An operator's console hangs in front of a training cabinet, and this piece joins its right-hand side to the cabinet's wall. The wall ends in a flat front flange with three M5 threads, 56 mm apart on a vertical line 13 mm in from the cabinet's outer side; from that flange and its top thread, the console's side plane lies 24 mm in from the outer side, its top edge 30 mm forward and 12 mm up, and its face runs down 136 mm, leaning 7° so that its lower edge is 46.6 mm forward, with M5 threads 14 mm behind the face and 12 mm from each end. A trainee may push any control or socket with 80 N, nearly all of which can reach this side; 50 a year, used indoors.

The push runs straight back toward the wall, so a web standing edge-on takes it best: 80 N over 135 x 2 mm is 0.3 MPa. I cut the piece from 2 mm DC01 by laser, give it one bend and powder coat it.

The web lies against the console's side and follows its 7° lean, 30 mm long at the top and 46.6 mm at the bottom. The flange turns outward, away from the console, and ends 2 mm inside the cabinet's outer side. Its three screws can therefore be reached from the front with the console in place. The two front corners are rounded to 4 mm, since hands pass them. All five holes are 5.5 mm, which leaves play to align the console.

The model, in build123d:

```python
"""Near cheek. Forward is -x, and the front of the wall's flange is at x = 3; y runs inward from the cabinet's outer side, and z up from the ground, with the top thread at 680."""

from build123d import *

X, Y, Z = Vector(1, 0, 0), Vector(0, 1, 0), Vector(0, 0, 1)
CUT = Mode.SUBTRACT
CLEAR = {3: 3.4, 4: 4.5, 5: 5.5, 6: 6.6, 10: 11}
SHEET = 2
WIDTH = 350
WALL_IN, FLANGE, FLANGE_HOLE = 3, 25, 13
CONSOLE_X = -27
CONSOLE_TOP = 692
CONSOLE_H = 136
CONSOLE_TILT = 7
CHEEK_Y, CHEEK_SCREWS_Z = 22, (568, 624, 680)
CONSOLE_W = WIDTH - 2 * (CHEEK_Y + SHEET)
CONSOLE_SCREWS = [(-12, -14), (12 - CONSOLE_H, -14)]


def seat(at, up=Z, x=None):
    """A place whose z axis points along up."""
    return Location(Plane(origin=at, x_dir=x, z_dir=up))


def drill(points, way, d, depth):
    with Locations(*[seat(p, way) for p in points]):
        Cylinder(d / 2, depth, align=(Align.CENTER, Align.CENTER, Align.MIN), mode=CUT)


def bent(points, t):
    """Section of a bent strip: one face runs through the points, the metal lies to their left."""
    path = [Vector(*p) for p in points]
    ways = [(b - a).normalized() for a, b in zip(path, path[1:])]
    left = [Vector(-w.Y, w.X) for w in ways]
    other = [path[0] + left[0] * t, *(p + (a + b) * (t / (1 + a.dot(b))) for p, a, b in zip(path[1:], left, left[1:])), path[-1] + left[-1] * t]
    with BuildSketch() as sketch:
        with BuildLine():
            Polyline(path + other[::-1], close=True)
        make_face()
        for k in range(1, len(path) - 1):
            outer, inner = (path[k], other[k]) if ways[k - 1].cross(ways[k]).Z > 0 else (other[k], path[k])
            fillet(sketch.vertices().sort_by_distance(outer)[0], 2 * t)
            fillet(sketch.vertices().sort_by_distance(inner)[0], t)
    return sketch.sketch


def along_y(sketch, ys, mode=Mode.ADD):
    """Extrudes a sketch drawn in x and z."""
    extrude(Plane.XZ.offset(-ys[0]) * sketch, amount=ys[1] - ys[0], dir=Y, mode=mode)


def along_z(sketch, zs, mode=Mode.ADD):
    extrude(Plane.XY.offset(zs[0]) * sketch, amount=zs[1] - zs[0], dir=Z, mode=mode)


CONSOLE = seat((CONSOLE_X, WIDTH / 2, CONSOLE_TOP), (-X).rotate(Axis.Y, CONSOLE_TILT), -Y)

low = (CONSOLE * Pos(0, -CONSOLE_H)).position
with BuildSketch() as side:
    Polygon((WALL_IN, CONSOLE_TOP), (CONSOLE_X, CONSOLE_TOP), (low.X, low.Z), (WALL_IN, low.Z), align=None)
    fillet(side.vertices().sort_by(Axis.X)[:2], 4)
with BuildPart() as cheek:
    along_z(bent([(WALL_IN, SHEET), (WALL_IN, CHEEK_Y + SHEET), (low.X, CHEEK_Y + SHEET)], SHEET), (low.Z, CONSOLE_TOP))
    along_y(side.sketch, (0, FLANGE), Mode.INTERSECT)
    drill([(WALL_IN, FLANGE_HOLE, z) for z in CHEEK_SCREWS_Z], -X, CLEAR[5], SHEET)
    drill([(CONSOLE * Pos(CONSOLE_W / 2, y, z)).position for y, z in CONSOLE_SCREWS], -Y, CLEAR[5], SHEET)

result = cheek.part
```
